- A blue colour band on the volume screw of a lab pipette, seen through the handle's side windows just below the thumbwheel.
- It sits in a neck of the steel screw, 6 mm across and 5.5 mm long, between two 8 mm shoulders.
- The thumbwheel is already fixed above the neck. The ring can only arrive from below, along the 8 mm barrel.
- At low settings the neck dips into 8.2 mm bores in the counter. The ring must not touch them.
- It carries no working load, only the strain of being fitted once.
- Gloved fingers and 70% ethanol reach it through the windows.
- Yearly number: 50,000.

The ring has to pass an 8 mm barrel and then close on a 6 mm neck. A closed ring of 6.1 mm bore would have to stretch by 8 / 6.1, or 31%. A 1 mm slit lets it bend open instead.

The wall is 0.75 mm. If the ring follows the barrel, its mean radius goes from 3.43 to 4.38 mm, and the strain is 0.375 × (1 / 3.43 - 1 / 4.38) = 2.4%. PA6 takes that once and springs back, and it stands the ethanol. It is injection moulded in blue, with the slit formed in the mould, so nothing is cut or painted afterwards.

The outside is 7.6 mm, which lies 0.2 mm below the shoulders and 0.3 mm clear of the counter's bores. The height is 5.4 mm, so the ring drops into the neck with 0.1 mm to spare. The outer edges are rounded by 0.3 mm.

The part in OpenSCAD (millimetres):

```openscad
// Blue ring.

$fn = 96;

SCREW_NECK = 6;
RING_D = 7.6;
RING_H = 5.5;

r = RING_D / 2;
bore = SCREW_NECK / 2 + 0.05;
height = RING_H - 0.1;
rounding = 0.3;  // outer edges
eps = 0.01;

// Half section of the ring, rounded at its outer corners
module outline() {
    hull() {
        translate([bore, 0])
            square([r - rounding - bore, height]);
        for (y = [rounding, height - rounding])
            translate([r - rounding, y])
                circle(r = rounding);
    }
}

difference() {
    rotate_extrude()
        outline();
    // slit, to spring over the barrel
    translate([-0.5, r / 2, -eps])
        cube([1, r, height + 2 * eps]);
}
```
